The driver needs a cover that closes its front, left, top and bottom. An aluminium chassis closes the right: its wall is at x=59.5-63.5, and its cooling fins reach from there to x=79 and must stay open at top and bottom from x=66 on. A plate closes the back at y=140. Datum: lower left front corner; x right, y back, z up. The outside is 79 wide and 185 high.

The chassis takes M3 screws at x=60, y=12 and 133, at top and bottom. The bottom must stay flush.

Through the front come:
- signal sockets: x 9.9-18.9, z 6.2-91.9, and x 9.9-22.9, z 92.2-120.8
- terminals: x 41.3-49.9, z 3.9-127.5
- five keys of 5.9 mm: z=150.5, from x=11.2 at 10.3 pitch
- display and lamps: x 7-58, z 157-171

The sockets stand up to 5 mm out of the front and are already mounted when the cover goes on. Warm air must rise through the case. Leave holes on top for a 60 mm fan, 50 mm pitch, centred at x=30.5, y=72.5. We build 3,000 a year.

The cover has to pass sockets that are already in place, so it can't be a closed box. Front, top and bottom fold from the left side. It comes in from the left, ahead of the sockets, then moves back over them.

One blank of 1.2 mm DC01 does it, laser-cut and folded three times. At 3,000 a year that needs no press tool of its own. Small cut-outs where two folds meet keep the corners from tearing.

Each socket bank gets one shared opening, at least 0.6 mm clear, so tolerances between neighbouring sockets don't matter. The key holes are 6.6 mm, and a 52 x 15 mm opening shows digits and lamps.

Fourteen slots of 36 x 3 mm in the top and the same in the bottom let air rise through. The fan's four holes are 3.2 mm. The top has plain screw holes; the bottom ones are countersunk. An M3 head is deeper than the sheet, so the chassis needs a relief behind them. The top ends with the chassis's wall at x=63.5. There the 6.3 mm countersinks would have only 0.35 mm of metal beside them, so the bottom runs on to x=66. That covers 2.5 mm of the fins' 15.5 mm depth and leaves 13 mm open.

The model, in CadQuery:

```python
"""Driver cover. One blank: face, top and floor are folded from the left side."""

import cadquery as cq

CLEARANCE = {3: 3.4, 4: 4.5, 5: 5.5, 6: 6.6}  # ISO 273, medium
CASE_W, CASE_H, CASE_D, SHEET, BEND_R, SEAM = 79, 185, 140, 1.2, 1.2, 0.3
HOOD_W, FLOOR_W = 63.5, 66
CORNER_RELIEF = 2.6  # where two folds of the cover meet
VENT_X, VENT_Y, VENT_L, VENT_W, VENT_PITCH, VENTS = 32, 24, 36, 3, 8.1, 14
FAN_AT, FAN_PITCH, FAN_HOLE = (30.5, 72.5), 50, 3.2  # spare holes for a 60 mm fan
HOOD_SCREW_X, HOOD_SCREW_Y = 60, (12, 133)
WINDOW_AT = (32.3, 164.3)
WINDOW_W = 52
WINDOW_H = 15
KEY_X, KEY_PITCH, KEY_Z, KEY_D, KEY_GAP, KEYS = 11.2, 10.3, 150.5, 5.8, 0.4, 5
PORT_X, DIN_CUT_X, MDR_CUT_X, PORT_Z, PORT_STEP_Z, PORT_TOP = 7, 24.2, 22, 3.2, 91, 121.5
TERMINAL_CUT_X, TERMINAL_TOP = (40.7, 53), 128.3

FLAT_HEAD = {3: (5.6, 1.65), 4: (7.5, 2.2)}  # DIN 965: across, high
COUNTERSINK = {d: d + 2 * high for d, (_, high) in FLAT_HEAD.items()}  # takes the head flush
KEY_PLACES = [(KEY_X + k * KEY_PITCH, KEY_Z) for k in range(KEYS)]
VENT_PLACES = [(VENT_X, VENT_Y + k * VENT_PITCH) for k in range(VENTS)]
SUNK_HOLE = 4.6
OPENINGS = [((PORT_X, MDR_CUT_X), (PORT_Z, PORT_STEP_Z)), ((PORT_X, DIN_CUT_X), (PORT_STEP_Z, PORT_TOP)), (TERMINAL_CUT_X, (PORT_Z, TERMINAL_TOP)),
            tuple((at - size / 2, at + size / 2) for at, size in zip(WINDOW_AT, (WINDOW_W, WINDOW_H)))]  # in the face: from and to in x, and in z

outer, top, front = BEND_R + SHEET, CASE_H - SHEET, SHEET + SEAM

# left side with top and floor
cover = (
    cq.Workplane("XZ", origin=(0, front, 0))
    .moveTo(FLOOR_W, 0)
    .lineTo(FLOOR_W, SHEET)
    .lineTo(outer, SHEET)
    .tangentArcPoint((SHEET, outer), relative=False)
    .lineTo(SHEET, top - BEND_R)
    .tangentArcPoint((outer, top), relative=False)
    .lineTo(HOOD_W, top)
    .lineTo(HOOD_W, CASE_H)
    .lineTo(outer, CASE_H)
    .tangentArcPoint((0, CASE_H - outer), relative=False)
    .lineTo(0, outer)
    .tangentArcPoint((outer, 0), relative=False)
    .close()
    .extrude(front - CASE_D)
)
cover = cover.cut(cq.Workplane().box(CORNER_RELIEF, CORNER_RELIEF, CASE_H, centered=False))

# face, with its bend to the left side
face = (
    cq.Workplane()
    .moveTo(0, CORNER_RELIEF)
    .lineTo(0, outer)
    .tangentArcPoint((outer, 0), relative=False)
    .lineTo(CASE_W, 0)
    .lineTo(CASE_W, SHEET)
    .lineTo(outer, SHEET)
    .tangentArcPoint((SHEET, outer), relative=False)
    .lineTo(SHEET, CORNER_RELIEF)
    .close()
    .extrude(CASE_H)
)
cover = cover.union(face)
for z in (0, CASE_H - CORNER_RELIEF):
    cover = cover.cut(cq.Workplane(origin=(0, 0, z)).box(CORNER_RELIEF, CORNER_RELIEF, CORNER_RELIEF, centered=False))

for (left, right), (low, high) in OPENINGS:
    cover = cover.cut(cq.Workplane(origin=(left, 0, low)).box(right - left, SHEET, high - low, centered=False))
cover = cover.cut(cq.Workplane("XZ").pushPoints(KEY_PLACES).circle(KEY_D / 2 + KEY_GAP).extrude(-SHEET))

# vents in the top, and the same in the floor
cover = cover.cut(cq.Workplane().pushPoints(VENT_PLACES).slot2D(VENT_L, VENT_W).extrude(CASE_H))

cover = cover.cut(
    cq.Workplane(origin=(*FAN_AT, top))
    .rarray(FAN_PITCH, FAN_PITCH, 2, 2)
    .circle(FAN_HOLE / 2)
    .extrude(SHEET)
)
cover = cover.cut(
    cq.Workplane(origin=(0, 0, top))
    .pushPoints([(HOOD_SCREW_X, y) for y in HOOD_SCREW_Y])
    .circle(CLEARANCE[3] / 2)
    .extrude(SHEET)
)

# flush screws, sunk from below; y runs backwards on this plane
underside = cq.Workplane(cq.Plane((0, 0, 0), (1, 0, 0), (0, 0, -1)))
cover = (
    cover.copyWorkplane(underside)
    .pushPoints([(HOOD_SCREW_X, -y) for y in HOOD_SCREW_Y])
    .cskHole(SUNK_HOLE, COUNTERSINK[3], 90, depth=SHEET)
)

result = cover
```
